Please design the cover round an extruder's barrel heater. It keeps a stray hand off the heater and, as touchable metal, is earthed by a wire welded to its inside. The barrel can reach 320 °C.

The rear shoulder is the datum. There the neck has a spigot 35.8 mm across and 3 mm long. In front, a collar's spigot of the same diameter runs from 119 to 127 mm and ends at a shoulder. That collar must never stand proud of the barrel's end, because the die seals there. Two M4 screws enter the collar at 123 mm, one from below and one from the side. On that side a stay passes 21.75 mm from the axis.

Inside are lagging, 35 mm across, and a cut-out that reaches 17 mm from the axis. The heater's lead comes out at 10 mm, 62 degrees above the side screw's direction, through a grommet for a 10 mm hole.

2,000 a year are needed.

Both ends are round and of one size, so a length of standard tube does the job: 38 mm outside with a 1 mm wall, sawn and drilled in a jig. No forming tool has to be paid for. Stainless 304 stands the heat without a coating that could burn off, and the earth wire can be welded to it. It is polished.

The 36 mm bore fits the two spigots with 0.1 mm a side and clears the lagging by 0.5 mm. Standard tube can be 0.2 mm under size and may have a weld bead inside, and either would use up the play on the spigots. So it is ordered with a bore of at least 35.9 mm and any bead rolled flat, and both ends are deburred and tried with a 35.9 mm plug. Apart from the lead's hole and the screw holes the wall is closed, so no finger reaches the heater. The cover itself still burns a bare hand: with the barrel at 320 °C and only thin lagging between, it reaches some 150 to 200 °C in still air. Polished steel doesn't look hot, so a hot-surface sign 15 mm high is etched into each side; a single one couldn't be seen from the other side. The signs are etched after polishing, 0.1 mm deep, which leaves 0.9 mm of wall, and darkened so that they show on the bright steel. They don't make the cover any cooler, so the manual's writer is asked to call for heat-resistant gloves.

The tube is 126.5 mm long, 0.5 mm less than the distance between the shoulders. A tube cut too long would push the collar past the barrel's end, and the die would then seat on the collar and leak.

The lead has a 10 mm hole for its grommet. Two 4.2 mm holes clear the M4 screws.

The model, in OpenSCAD:

```openscad
// Jacket. x runs forward along the barrel's axis, with the brief's rear shoulder at x = 146; z is up, and the side screw is toward +y.

$fn = 192;

JACKET_X = 146;
FRONT_COLLAR_X = 273;
JACKET_D = 38;
JACKET_WALL = 1;
JACKET_SCREW_X = 269;
JACKET_END_X = FRONT_COLLAR_X - 0.5;  // the sawn jacket ends short, so that the die always seals on the barrel
LEAD_X = 156;  // where the heater lead enters the jacket
LEAD_ANGLE = 62;
LEAD_HOLE_D = 10;
SIGN_X = (JACKET_X + JACKET_END_X) / 2;
SIGN_H = 15;  // hot-surface signs, etched into both sides after polishing, and darkened
SIGN_LINE = 1;
SIGN_DEEP = 0.1;
eps = 0.01;

JACKET_SCREW_ANGLES = [-90, 0];  // about x, from +y; the second is the stay's
JACKET_HOLES = [  // x, angle, diameter
    [LEAD_X, LEAD_ANGLE, LEAD_HOLE_D],
    for (angle = JACKET_SCREW_ANGLES) [JACKET_SCREW_X, angle, 4.2]
];

// A round along x from start to end.
module land(start, end, d) {
    translate([start, 0, 0])
        rotate([0, 90, 0])
            cylinder(d = d, h = end - start);
}

// A radial hole from the jacket's outside inwards.
module hole(x, angle, d, depth = 6) {
    translate([x, 0, 0])
        rotate([angle - 90, 0, 0])
            translate([0, 0, JACKET_D / 2 - depth])
                cylinder(d = d, h = depth + eps);
}

// Corners of a triangle whose sides lie r from the origin.
function triangle(r) = [[-sqrt(3) * r, -r], [sqrt(3) * r, -r], [0, 2 * r]];

// Outline of a wave of heat that rises at x.
function wave(x) = [
    for (k = [0 : 8]) [x - 0.35 + 0.35 * sin(45 * k), k / 2 - 1.4],
    for (k = [8 : -1 : 0]) [x + 0.35 + 0.35 * sin(45 * k), k / 2 - 1.4]
];

// An outline carried through the wall; past lengthens it at both ends.
module carried(points, past = 0) {
    translate([0, 0, -past])
        linear_extrude(height = 7 + 2 * past)
            polygon(points);
}

// A triangle round three waves over a line.
module hot_sign() {
    translate([0, -SIGN_H / 6, 0]) {
        difference() {
            carried(triangle(SIGN_H / 3));
            carried(triangle(SIGN_H / 3 - SIGN_LINE), eps);
        }
        carried([[-4.2, -2.9], [4.2, -2.9], [4.2, -2.1], [-4.2, -2.1]]);
        for (x = [-1.8, 0, 1.8])
            carried(wave(x));
    }
}

// What the etching takes away, upright on both sides.
module etching() {
    difference() {
        for (turn = [0, 180])
            translate([SIGN_X, 0, 0])
                rotate([90, 0, turn])
                    translate([0, 0, JACKET_D / 2 - 6])
                        hot_sign();
        land(JACKET_X, JACKET_END_X, JACKET_D - 2 * SIGN_DEEP);
    }
}

module jacket() {
    difference() {
        land(JACKET_X, JACKET_END_X, JACKET_D);
        land(JACKET_X - eps, JACKET_END_X + eps, JACKET_D - 2 * JACKET_WALL);
        for (h = JACKET_HOLES)
            hole(h[0], h[1], h[2]);
        etching();
    }
}

jacket();
```
